We need the plate that ties a golf trolley's wheel bearing to its tubular chassis, one on each side, 6,000 a year.

Datum is the axle's centre, seen from the side. A round chassis tube runs level above it; its underside is 18.5 mm up, and it is straight from 86 mm ahead to 22 mm behind. Two 16 mm square cross tubes pass through the plate, centred 5.5 mm below the axle, 80 mm ahead and 66 mm behind. All three are welded to it.

A 28 mm bearing, 12 mm bore, sits against the plate's outer face in a mount held by two M5 screws, level with the axle and 26 mm either side. The mount's flange lies flat on the plate and reaches 18.3 mm above the axle. The plate must stop the bearing's outer ring. The axle has a 14 mm collar there, and the mount must be free to shift about 0.5 mm each way before it is tightened.

The bearing pushes up with 600 N. Mud and rain reach everything.

This is a flat piece with accurate holes, so I laser cut it from 3 mm S355. It is coated together with the chassis.

The top edge follows the straight part of the tube and stops where the bends begin, which gives a weld 108 mm long. Only the inner face can take all of it: on the outer face a bead would lie under the mount's flange and hold the bearing off the plate, so 20 mm either side of the axle must stay unwelded there. The square windows are 16.3 mm, so the cross tubes slide in and can be welded round. At least 5.8 mm of plate is left round each.

The axle's hole is 22 mm. It clears the 14 mm collar by 4 mm and still leaves a 3 mm wide shoulder for the bearing's outer ring. The screw holes are 6.6 mm, so the M5 screws let the mount move 0.8 mm each way; washers cover them. Upward, though, the mount's flange meets the round tube after 0.3 mm, short of the 0.5 mm needed. I therefore ask the mount's designer to take 0.8 mm off the flange's top, down to 17.5 mm above the axle, which leaves it 1.1 mm to rise. Until the mount has that lower flange, this need is missed. The plate suits it without a change.

Below the axle the edge bellies down, which leaves 20 mm under the big hole. Between the cross tubes 600 N make about 22 N m, and bend the plate, without the tube's help, to some 28 MPa at its top edge.

CAD program (FreeCAD, mm):

```python
"""Axle plate."""

import math

import FreeCAD as App
import Part
from FreeCAD import Vector

REAR_D = 244
AXLE_Z = REAR_D / 2
SIDE_D = 19
FRAME_Z = 150
CROSS = 16
CROSS_Z = 116.5
CROSS_YS = (-80, 66)
PLATE_T = 3
MOUNT_PITCH = 52
FLOAT_HOLE = 6.6  # the bearing's mount settles on the axle before its M5 screws are tightened
WELD_GAP = 0.3  # of a hole over the tube that is welded into it


def outline(corners):
    """A polygon; a third number rounds that corner."""
    points = [Vector(corner[0], corner[1], 0) for corner in corners]
    bends = []
    for i, (x, y, *radius) in enumerate(corners):
        point = points[i]
        if not radius:
            bends.append([point])
            continue
        r = radius[0]
        back = (points[i - 1] - point).normalize()
        ahead = (points[(i + 1) % len(points)] - point).normalize()
        half = back.getAngle(ahead) / 2
        start = point + back * (r / math.tan(half))
        middle = point + (back + ahead).normalize() * (r / math.sin(half) - r)
        end = point + ahead * (r / math.tan(half))
        bends.append([start, middle, end])
    edges = []
    for i, bend in enumerate(bends):
        edges.append(Part.LineSegment(bends[i - 1][-1], bend[0]).toShape())
        if len(bend) == 3:
            edges.append(Part.Arc(*bend).toShape())
    return Part.Face(Part.Wire(edges))


def axle_plate_outline():
    """Its top edge is welded under the side tube."""
    top, low = FRAME_Z - SIDE_D / 2 - AXLE_Z, CROSS_Z - AXLE_Z - 14
    front, rear = CROSS_YS[0] - 14, CROSS_YS[1] + 14
    return outline([(front, low, 5), (-45, low, 30), (0, low - 13, 30), (45, low, 30), (rear, low, 5), (rear, low + 28, 5), (44, low + 28, 10), (22, top), (front + 8, top), (front, top - 8, 5)])


plate = axle_plate_outline().extrude(Vector(0, 0, PLATE_T))

holes = [Part.makeCylinder(11, PLATE_T)]
for x in (-MOUNT_PITCH / 2, MOUNT_PITCH / 2):
    holes.append(Part.makeCylinder(FLOAT_HOLE / 2, PLATE_T, Vector(x, 0, 0)))
side = CROSS + WELD_GAP
for y in CROSS_YS:
    holes.append(Part.makeBox(side, side, PLATE_T, Vector(y - side / 2, CROSS_Z - AXLE_Z - side / 2, 0)))

result = plate.cut(holes)
Part.show(result)
```
